This cap closes the rod end of a pneumatic cylinder and bolts it to a machine. z = 0 is the mounting face, inward positive; sizes in mm.
- Host: 35 d11 register, 4 high; M6 screws on a 38 square; room 58 square.
- Barrel: 40 bore, 45 outside, seated at z = 33; O-ring 36 x 2.
- Four sleeve nuts, 10.4 x 26, on the same square, each pulling 4.2 kN on an M6 rod.
- Rod: 16, with bush 16 x 20 x 16 and snap-in seal 16 x 24 x 10.7, bead 26; room to z = -28.
- Cushion: an 18 sleeve reaches z = 12.5; its floating seal takes a 26 x 7 groove from z = 29.5.
- Bumper: 31.8, flange 32.9 from z = 38.5, peg 1.9 at radius 14.8.
- Throttle needle: M4 x 0.5, 14.2 above a 2 mm seat, with a 5.8 head and O-ring 4.5 x 1, under an 8.4 x 1.5 disc.
- G1/4 port.
- 10 bar, 1,257 N on the bumper, -20 to +80 °C.
- 12,000 a year.

Thick walls, many bores and 12,000 a year point to a gravity die casting in A356, machined only where something fits. Milling from bar would waste most of the block.

The body is round with a 7 mm lobe at each nut, 52 mm across, drafted 1° toward the mounting face. Nut seats of 10.6 mm run 26.2 mm deep. Each bears 4.2 kN on 46 mm², or about 90 MPa, close to what the alloy takes as cast.

An 8 mm spigot of 39.9 mm centres the barrel on both sides of its O-ring. The nose is 20 mm long. The bush seat and the seal housing are bored through it from one side, so they share an axis, and a shoulder stops the bush.

The top is milled flat for the fitting's collar. Port and needle stand side by side on it. A 2 mm bypass runs from the bumper's recess to the needle, outside the cushion seal's groove. The cap's metal is staked over the needle's disc.

CAD program (CadQuery, mm):

```python
"""Front cap."""

import math
import cadquery as cq

BORE = 40
CAP_L = 33
CAP_D = 47  # body, lobes and blends are sized at the parting, on the barrel's side
LOBE_R = 7
BLEND_R = 3
CAP_DRAFT = 1
CAP_EDGE_R, CAP_INNER_R = 0.7, 1  # round the mounting face and the barrel's face
TIE_PITCH = 38  # ISO 15552 TG
CAP_TOP = TIE_PITCH / 2 + LOBE_R  # milled flat, so that a fitting's collar seals on it
TOP_RISE = 0.7  # makes up for the draft under the milled top, and leaves a faint edge along the upper lobes
TIE_HOLE_D, TIE_MOUTH_D = 6.4, 8
NUT_SEAT_D, NUT_SEAT_Z = 10.6, 26.2
REGISTER_D, REGISTER_L = 34.85, 4  # ISO 15552 B, 35 d11
NOSE_D, NOSE_L, NOSE_DRAFT = 31, 20, 2
NOSE_ROOT_R, NOSE_EDGE_R = 1.2, 0.8
SPIGOT_D, SPIGOT_L = 39.9, 8  # pilots in the honed bore on both sides of its O-ring
SPIGOT_END = CAP_L + SPIGOT_L
LEAD_IN = 0.5
BREAK = 0.3
BARREL_GROOVE_D, BARREL_GROOVE_W, BARREL_GROOVE_Z = 36.8, 2.65, 36.2
POCKET_D = 21  # takes the cushion sleeve
POCKET_Z = 10
CUSHION_GROOVE_D, CUSHION_GROOVE_W, CUSHION_GROOVE_Z = 26, 7, 29.5  # for an 18 x 26 x 7 cushion seal
BUMPER_MOUTH_D, BUMPER_GROOVE_D, BUMPER_GROOVE_W, BUMPER_GROOVE_Z = 32, 33, 1.6, 38.5
PEG_HOLE_D, PEG_HOLE_DEPTH = 2, 2  # opposite the bypass, clocks the bumper
ROD_SEAL_D, ROD_SEAL_DEPTH = 24, 11  # for a 16 x 24 rod seal with wiper
SEAL_FLOOR = ROD_SEAL_DEPTH - NOSE_L
SEAL_LEAD_L, SEAL_LEAD_ANGLE = 2.5, 25  # the mouth is wider than the seal's lip and bead
SEAL_GROOVE_D, SEAL_GROOVE_W, SEAL_GROOVE_Z = 26.2, 1.6, -16.5  # its square wall holds the rod seal's bead
RAMP_ANGLE = 30  # of the ramps that a seal crosses as it is fitted
BUSH_SEAT_D, BUSH_END = 20, 8  # H7, bored with the seal's housing; the bush goes in through the nose
ROD_HOLE_D = 18  # in the shoulder behind the bush
PORT_X, PORT_Z = 5.5, 15
PORT_D = 13.157
PORT_CORE_D = 11.8
PORT_THREAD_Y, PORT_FLOOR_Y = 14, 11.8  # 12 of thread
PASSAGE_D = 7
NEEDLE_X, NEEDLE_Z = -8.5, 18
RETAINER_SEAT_D, RETAINER_Y = 8.5, 23.7
STAKE_BORE, STAKE_T, STAKE_PUNCH_D = 7.7, 0.5, 9.7  # the lip over the retainer
GLAND_D, GLAND_Y = 6, 18.6  # the needle's O-ring runs here
GLAND_LEAD_L = 0.9  # opens the gland to 7 for the 6.5 ring
NEEDLE_THREAD_D = 4
NEEDLE_THREAD_Y = 12.8
CHAMBER_D, SEAT_Y = 3.5, 10
ORIFICE_D = 2
BYPASS_D, BYPASS_X, BYPASS_Y = 2, -9.2, 11.6
RETAINER_L = 1.5


def slope(degrees):
    return math.tan(math.radians(degrees))


def turned(*points, plane="XZ", origin=(0, 0, 0)):
    """A round piece, from the (diameter, height) corners of its half section."""
    half = cq.Workplane(plane, origin=origin).polyline([(d / 2, h) for d, h in points]).close()
    return half.revolve(360, (0, 0, 0), (0, 1, 0))


def groove(d0, d1, z, width):
    """A ring between two diameters."""
    return turned((d0, z), (d1, z), (d1, z + width), (d0, z + width))


def flare(d, length, degrees):
    """The diameter that a cone reaches from d over that length."""
    return d + 2 * length * slope(degrees)


def ramp_l(d0, d1):
    """Length of a seal's ramp between two diameters."""
    return (d1 - d0) / 2 / slope(RAMP_ANGLE)


def polar(r, degrees, centre=(0, 0)):
    a = math.radians(degrees)
    return centre[0] + r * math.cos(a), centre[1] + r * math.sin(a)


def cap_outline(z):
    """A round body with four blended lobes, flat between the upper two, drafted to its size at z."""
    inset = (CAP_L - z) * slope(CAP_DRAFT)
    body_r, lobe_r, blend_r = CAP_D / 2 - inset, LOBE_R - inset, BLEND_R + inset
    h = TIE_PITCH / 2
    lobe_at = h * math.sqrt(2)
    blend_at = body_r + blend_r
    reach = lobe_r + blend_r
    # Directions of a blend's centre from the body's and the lobe's, off the line through both
    a = math.degrees(math.acos((blend_at**2 + lobe_at**2 - reach**2) / (2 * blend_at * lobe_at)))
    b = 180 - math.degrees(math.acos((reach**2 + lobe_at**2 - blend_at**2) / (2 * reach * lobe_at)))

    # (centre, radius, start angle, end angle), from the upper left lobe round to the upper right one
    arcs = [((-h, h), lobe_r, 180, 135 + b)]
    for lobe in (135, 225, 315):
        following = lobe + 90
        arcs += [
            (polar(blend_at, lobe + a), blend_r, lobe + b + 180, lobe + a + 180),
            ((0, 0), body_r, lobe + a, following - a),
            (polar(blend_at, following - a), blend_r, following - a + 180, following - b + 180),
            (polar(lobe_at, following), lobe_r, following - b, 360 if lobe == 315 else following + b),
        ]

    upper = h + TOP_RISE
    outline = (
        cq.Workplane("XY", origin=(0, 0, z))
        .moveTo(h + lobe_r, upper)
        .threePointArc(polar(lobe_r, 45, (h, upper)), (h, upper + lobe_r))
        .lineTo(-h, upper + lobe_r)
        .threePointArc(polar(lobe_r, 135, (-h, upper)), (-h - lobe_r, upper))
        .lineTo(-h - lobe_r, h)
    )
    for centre, r, start, end in arcs:
        outline = outline.threePointArc(polar(r, (start + end) / 2, centre), polar(r, end, centre))
    return outline.close().val()


def cap_block():
    """The drafted block that the cap is built on."""
    block = cq.Workplane(obj=cq.Solid.makeLoft([cap_outline(CAP_L), cap_outline(0)], True))
    block = block.faces("<Z").edges().fillet(CAP_EDGE_R)
    block = block.faces(">Z").edges().fillet(CAP_INNER_R)
    above = cq.Workplane("XZ", origin=(0, CAP_TOP, 0)).rect(2 * CAP_D, 2 * CAP_D).extrude(-2 * TOP_RISE)
    return block.cut(above)


def nose_d(z):
    """Diameter of the drafted nose at z."""
    return NOSE_D + 2 * (z + REGISTER_L) * slope(NOSE_DRAFT)


side = -1  # the sign of x on which the port lies

# Register for the mountings with the nose, and the spigot with its O-ring groove
nose = (
    turned((0, 0), (REGISTER_D, 0), (REGISTER_D, LEAD_IN - REGISTER_L), (REGISTER_D - 2 * LEAD_IN, -REGISTER_L),
           (NOSE_D, -REGISTER_L), (nose_d(-NOSE_L), -NOSE_L), (0, -NOSE_L))
    .edges("%CIRCLE").filter(lambda e: abs(e.radius() - NOSE_D / 2) < 0.01).fillet(NOSE_ROOT_R)
    .faces("<Z").edges().fillet(NOSE_EDGE_R)
)
spigot = (
    cq.Workplane("XY", origin=(0, 0, CAP_L))
    .circle(SPIGOT_D / 2).extrude(SPIGOT_L)
    .faces(">Z").edges().chamfer(LEAD_IN)
)
cap = cap_block().union(nose).union(spigot)
cap = cap.cut(groove(BARREL_GROOVE_D, BORE, BARREL_GROOVE_Z, BARREL_GROOVE_W))

# Cushion pocket, with the grooves for its seal and the bumper
cushion_end = CUSHION_GROOVE_Z + CUSHION_GROOVE_W
bumper_end = BUMPER_GROOVE_Z + BUMPER_GROOVE_W
cap = cap.cut(turned(
    (0, POCKET_Z), (POCKET_D, POCKET_Z),
    (POCKET_D, CUSHION_GROOVE_Z), (CUSHION_GROOVE_D, CUSHION_GROOVE_Z),
    (CUSHION_GROOVE_D, cushion_end), (POCKET_D, cushion_end),
    (POCKET_D, BUMPER_GROOVE_Z), (BUMPER_GROOVE_D, BUMPER_GROOVE_Z),
    (BUMPER_GROOVE_D, bumper_end), (BUMPER_MOUTH_D, bumper_end),
    (BUMPER_MOUTH_D, SPIGOT_END - BREAK), (BUMPER_MOUTH_D + 2 * BREAK, SPIGOT_END), (0, SPIGOT_END),
))

# Tie-rod holes, with seats for the sleeve nuts
tie_hole = turned(
    (0, 0), (NUT_SEAT_D + 2 * BREAK, 0), (NUT_SEAT_D, BREAK), (NUT_SEAT_D, NUT_SEAT_Z), (TIE_HOLE_D, NUT_SEAT_Z),
    (TIE_HOLE_D, CAP_L - (TIE_MOUTH_D - TIE_HOLE_D) / 2), (TIE_MOUTH_D, CAP_L), (0, CAP_L),
).val()
cap = cap.cut(cq.Workplane("XY").rarray(TIE_PITCH, TIE_PITCH, 2, 2).eachpoint(lambda loc: tie_hole.moved(loc)))

# G1/4 port with its passage to the pocket
cap = cap.cut(turned(
    (0, 0), (PASSAGE_D, 0), (PASSAGE_D, PORT_FLOOR_Y), (PORT_CORE_D, PORT_FLOOR_Y),
    (PORT_CORE_D, PORT_THREAD_Y), (PORT_D, PORT_THREAD_Y),
    (PORT_D, CAP_TOP - BREAK), (PORT_D + 2 * BREAK, CAP_TOP), (0, CAP_TOP),
    plane="XY", origin=(side * PORT_X, 0, PORT_Z),
))

# Cushion valve: orifice, chamber, thread, gland and retainer seat
# A punch sinks the seat's rim, which closes over the retainer
lip_y = RETAINER_Y + RETAINER_L
punch_y = lip_y + STAKE_T
cap = cap.cut(turned(
    (0, 0), (ORIFICE_D, 0), (ORIFICE_D, SEAT_Y), (CHAMBER_D, SEAT_Y),
    (CHAMBER_D, NEEDLE_THREAD_Y), (NEEDLE_THREAD_D, NEEDLE_THREAD_Y),
    (NEEDLE_THREAD_D, GLAND_Y), (GLAND_D, GLAND_Y),
    (GLAND_D, RETAINER_Y - GLAND_LEAD_L), (flare(GLAND_D, GLAND_LEAD_L, RAMP_ANGLE), RETAINER_Y),
    (RETAINER_SEAT_D, RETAINER_Y), (RETAINER_SEAT_D, lip_y),
    (STAKE_BORE, lip_y), (STAKE_BORE, punch_y),
    (STAKE_PUNCH_D, punch_y), (STAKE_PUNCH_D, punch_y + STAKE_T), (0, punch_y + STAKE_T),
    plane="XY", origin=(side * NEEDLE_X, 0, NEEDLE_Z),
))

# Bypass from the bumper's recess to the valve's chamber, and the hole for the bumper's peg
recess = cq.Workplane("XY", origin=(0, 0, BUMPER_GROOVE_Z))
cap = cap.cut(recess.moveTo(side * BYPASS_X, BYPASS_Y).circle(BYPASS_D / 2).extrude(NEEDLE_Z - BUMPER_GROOVE_Z))
cap = cap.cut(recess.moveTo(-side * BYPASS_X, -BYPASS_Y).circle(PEG_HOLE_D / 2).extrude(-PEG_HOLE_DEPTH))

# The rod seal's lead-in and housing, then the bush seat and its shoulder
cap = cap.cut(turned(
    (0, -NOSE_L), (flare(ROD_SEAL_D, SEAL_LEAD_L, SEAL_LEAD_ANGLE), -NOSE_L),
    (ROD_SEAL_D, SEAL_LEAD_L - NOSE_L), (ROD_SEAL_D, SEAL_FLOOR),
    (flare(BUSH_SEAT_D, LEAD_IN, RAMP_ANGLE), SEAL_FLOOR), (BUSH_SEAT_D, SEAL_FLOOR + LEAD_IN),
    (BUSH_SEAT_D, BUSH_END), (ROD_HOLE_D, BUSH_END), (ROD_HOLE_D, POCKET_Z), (0, POCKET_Z),
))

# Groove for the seal's bead; the sealing lip climbs out of it on a ramp
root_end = SEAL_GROOVE_Z + SEAL_GROOVE_W
cap = cap.cut(turned(
    (ROD_SEAL_D, SEAL_GROOVE_Z), (SEAL_GROOVE_D, SEAL_GROOVE_Z), (SEAL_GROOVE_D, root_end),
    (ROD_SEAL_D, root_end + ramp_l(ROD_SEAL_D, SEAL_GROOVE_D)),
))

result = cap
```
